Inside each track of a 45 kg robot, two rollers run between an inner and an outer bar. Only the inner bar is fixed to the hull. The part wanted here holds the outer bar in place, midway between the rollers.

- The bars' facing sides are 58 mm apart. Both are 5 mm thick. The outer one is 26 mm high; the inner one reaches 36 mm above the part's axis here and 13 mm below.
- Each bar has two countersunk M4 holes, 12 mm apart, one above the other and centred on the part's axis.
- On a stone, the robot's whole weight of 441 N may push up on the rollers, 29 mm from the inner bar.
- The belt passes 27 mm below the part's axis; the rollers start 63 mm to either side.
- Grit and stones fall in.
- Mass should be low. Four are made a year.

The weight tries to tilt the outer bar upward: 441 N x 29 mm = 12.8 N m at the inner bar. A thick post resists this by its broad foot. I turn it from 6061-T6 bar, 30 mm across and 58 long, so it supports the outer bar over its full height.

When the post is pushed up, the top of its foot bears on the inner bar, about 20 mm above the lower screw. If that screw held alone, it would see 12,800 / 20 = 640 N, or 73 MPa in an M4 core. The threads are 10 mm deep; 12 mm screws use 7 of that.

Two 10 mm holes run along the whole post, on either side of the screws. They take out 25 g and leave 3 mm to the threads and 2 mm to the outside. Black anodising protects the surface.

CAD program (build123d, mm):

```python
"""Bogie post."""

import math
from build123d import *

PITCH = {2: 0.4, 2.5: 0.45, 3: 0.5, 4: 0.7, 5: 0.8, 6: 1, 8: 1.25}
EDGE = 0.5  # lead-in on turned ends and bores
BOGIE_SPAN = 58
BOGIE_POST_D = 30
BOGIE_POST_SCREWS = 12
BOGIE_POST_CORES = (16, 10)  # circle and diameter of two holes along the post
DOWN = (Align.CENTER, Align.CENTER, Align.MAX)
CUT = Mode.SUBTRACT


def polar(radius, angle, centre=(0, 0)):
    return centre[0] + radius * math.cos(math.radians(angle)), centre[1] + radius * math.sin(math.radians(angle))


def ring_of(diameter, count, start=0):
    return [polar(diameter / 2, start + 360 * k / count) for k in range(count)]


def frame(origin, z, x=None):
    return Plane(origin=origin, x_dir=x, z_dir=z).location


def on(points, z, way=1):
    """Places at height z over the points, looking up or down."""
    return [frame((x, y, z), (0, 0, way), (1, 0, 0)) for x, y in points]


def tapped(d, depth):
    """A blind tapped hole at each of the current places."""
    Cylinder(d / 2, depth, align=DOWN, mode=CUT)
    Cylinder((d - PITCH[d]) / 2, depth + 3 * PITCH[d], align=DOWN, mode=CUT)


def drilled(d, depth):
    Cylinder(d / 2, depth, align=DOWN, mode=CUT)


def half_section(*points, edge=EDGE):
    """The section of a turned piece through its (diameter, z) corners, listed anticlockwise; outside corners are broken."""
    ring = [Vector(d / 2, z) for d, z in points]
    outline = []
    for before, corner, after in zip(ring[-1:] + ring, ring, ring[1:] + ring[:1]):
        a, b = corner - before, after - corner
        if edge and corner.X > 0 and a.cross(b).Z > 0 and min(a.length, b.length) >= 3 * edge:
            outline += [corner - a.normalized() * edge, corner + b.normalized() * edge]
        else:
            outline.append(corner)
    with BuildSketch(Plane.XZ) as section:
        Polygon(*[(p.X, p.Y) for p in outline], align=None)
    return section.sketch


def tapped_rod(diameter, length, d, points=((0, 0),), depth=10):
    with BuildPart() as rod:
        revolve(half_section((0, 0), (diameter, 0), (diameter, length), (0, length)), Axis.Z)
        with Locations(*on(points, length), *on(points, 0, -1)):
            tapped(d, depth)
    return rod.part


BOGIE_POST_HOLES = [(0, s * BOGIE_POST_SCREWS / 2) for s in (-1, 1)]

with BuildPart() as post:
    add(tapped_rod(BOGIE_POST_D, BOGIE_SPAN, 4, BOGIE_POST_HOLES))
    with Locations(*on(ring_of(BOGIE_POST_CORES[0], 2), BOGIE_SPAN)):
        drilled(BOGIE_POST_CORES[1], BOGIE_SPAN)

result = post.part
```
